We need the hollow motor shaft for a robot joint's 100:1 strain wave gear, 400 a year. It turns at 2,000 rpm, carries 6.2 N m at peak, and takes the gear's thrust both ways; the brake holds 5 N m.

Stations in mm from the wave generator's front face, positive toward the brake:
- Wave generator: 0–14, bore Ø45 with a flat 21 off axis, 1.75 circlip in front. It is rigid, so only the shaft centres it.
- Inside the front end: bearing 25.4 × 34.925 × 4.762 from 0.5, with a seal of the same size ahead of it. A Ø25.4 tube runs right through.
- Seal lip Ø50: 14.5–18.5, in grease.
- Thin bearings: 50 × 65 × 7 from 19.5 and 40 × 52 × 7 from 66.5.
- Rotor, bore 72, bonded: 32–61.
- Brake disc and encoder ring, bore 39 with a flat 18 off axis: 77.5–99.5.

Room: −7.5 to 100.

Everything that must run true sits on this one piece, so I turn it from 42CrMo4 bar and grind the wave generator's seat and all three bearing seats in one holding. The generator can't align itself: its seat is Ø44.99, only 0.01 under the bore. The bearing seats are just 0.01 tight, because thin rings lose their play to a heavier fit.

The seal lip runs at π × 0.05 × 2,000 / 60 = 5.2 m/s, so its seat is hardened. Diameters step down from the rotor's collar toward both ends, so each part slides on from its own side. Shoulders 1.1 high behind the two main bearings carry the thrust.

Milled flats drive the generator and the brake disc. The bore is 27, which clears the tube by 0.8 all round. The thinnest wall, 3.5 mm, lies between the front flat and the inner bearing's seat.

CAD program (OpenSCAD, mm):

```openscad
// Large input shaft. z = 0 is the housing's output end; the wave generator's front face,
// from which the brief measures, lies at z = 37.8.

$fn = 96;
eps = 0.01;

PLAY = 0.04;  // off the diameter of a pilot
BOND = 0.06;  // off the diameter of a bonded seat
TIGHT = 0.02;  // on the diameter of a pressed seat; the thin bearings' seats take half of it
NOSE_PLAY = 0.01;  // off the diameter of the input shaft's ground nose, which centres the rigid wave generator by its H7 bore
EDGE = 0.5;  // lead-in chamfer
SEAL_W = 4;
RING_T = 3.2;

// Bearings are [bore, outside diameter, width]; the clip's groove is [diameter, width]
stand = 8.5;
roller = [28, 124, 22.5];
ring_w = 14;
cup = 23.8;
steady = [25.4, 34.925, 4.762];
shaft_bore = 27;
nose = 45;
flat = 1.5;
clip = [42.5, 1.75];
front = [50, 65, 7];
rear = [40, 52, 7];
stack = 25;
end_turn = 6.5;
rotor_bore = 72;
plate_t = 10;
pillar = 28;

// Stations along the axis: z = 0 is the housing's output end, +z runs to the cap
cup_base = roller[2] - stand;
ring_front = cup_base + cup;
ring_back = ring_front + ring_w;
tip = ring_front - clip[1] - round(nose / 12 * 10) / 10;
clip_front = ring_front - clip[1] - 0.1;
steady_front = ring_front + 0.5;
steady_back = steady_front + steady[2];
seal_front = ring_back + 0.5;
bearing_front = seal_front + SEAL_W + 1;
wall_back = bearing_front + front[2];
stack_front = wall_back + 1 + end_turn;
magnets = stack_front - 2;
stack_back = stack_front + stack;
coil_back = stack_back + end_turn;
plate_front = coil_back + 1;
plate_back = plate_front + plate_t;
reader = plate_back + pillar;
tracks = reader - 1.3;
shaft_back = tracks - RING_T - 0.5;
brake_seat = rear[0] - 1;

// Radii of the seats that are ground in one holding: for tube bearing, wave generator, front and rear bearing
steady_r = (steady[1] - TIGHT / 2) / 2;
nose_r = (nose - NOSE_PLAY) / 2;
front_r = (front[0] + TIGHT / 2) / 2;
rear_r = (rear[0] + TIGHT / 2) / 2;

hub_r = (rotor_bore - BOND) / 2;
seat_r = (brake_seat - PLAY) / 2;

function xy(p) = [p[0], p[1]];
function toward(a, b) = (xy(b) - xy(a)) / norm(xy(b) - xy(a));

// Corners [x, y] or [x, y, chamfer] as points
function outline(corners) =
    let (n = len(corners))
    [for (k = [0 : n - 1])
        let (c = corners[k])
        each len(c) == 2 ? [c] : [
            xy(c) + c[2] * toward(c, corners[(k + n - 1) % n]),
            xy(c) + c[2] * toward(c, corners[(k + 1) % n])
        ]
    ];

// (radius, z) of the turned piece
shaft_section = [
    [steady_r, tip, 0.3],
    [nose_r, tip, EDGE],
    [nose_r, clip_front],
    [clip[0] / 2, clip_front],
    [clip[0] / 2, ring_front],
    [nose_r, ring_front],
    [nose_r, ring_back],
    [front_r, ring_back, EDGE],
    [front_r, wall_back],
    [front_r + 1.1, wall_back],
    [front_r + 1.1, wall_back + 1],
    [hub_r + 1.5, wall_back + 1, 0.3],
    [hub_r + 1.5, magnets],
    [hub_r, magnets],
    [hub_r, stack_back + 2, EDGE],
    [rear_r + 1.1, stack_back + 2],
    [rear_r + 1.1, plate_front],
    [rear_r, plate_front],
    [rear_r, plate_back + 1, 0.3],
    [seat_r, plate_back + 1],
    [seat_r, shaft_back, 0.3],
    [shaft_bore / 2, shaft_back, 0.3],
    [shaft_bore / 2, steady_back + 1],
    [steady[1] / 2 - 1, steady_back + 1],
    [steady[1] / 2 - 1, steady_back],
    [steady_r, steady_back]
];

// The flats that drive wave generator and brake disc, each from its shoulder to the shaft's end
module shaft_flats() {
    translate([nose / 2 - flat, -nose / 2, ring_back])
        mirror([0, 0, 1])
            cube([10, nose, ring_back - tip + eps]);
    translate([brake_seat / 2 - flat, -nose / 2, plate_back + 1])
        cube([10, nose, shaft_back - plate_back - 1 + eps]);
}

module shaft() {
    difference() {
        rotate_extrude()
            polygon(outline(shaft_section));
        shaft_flats();
    }
}

shaft();
```
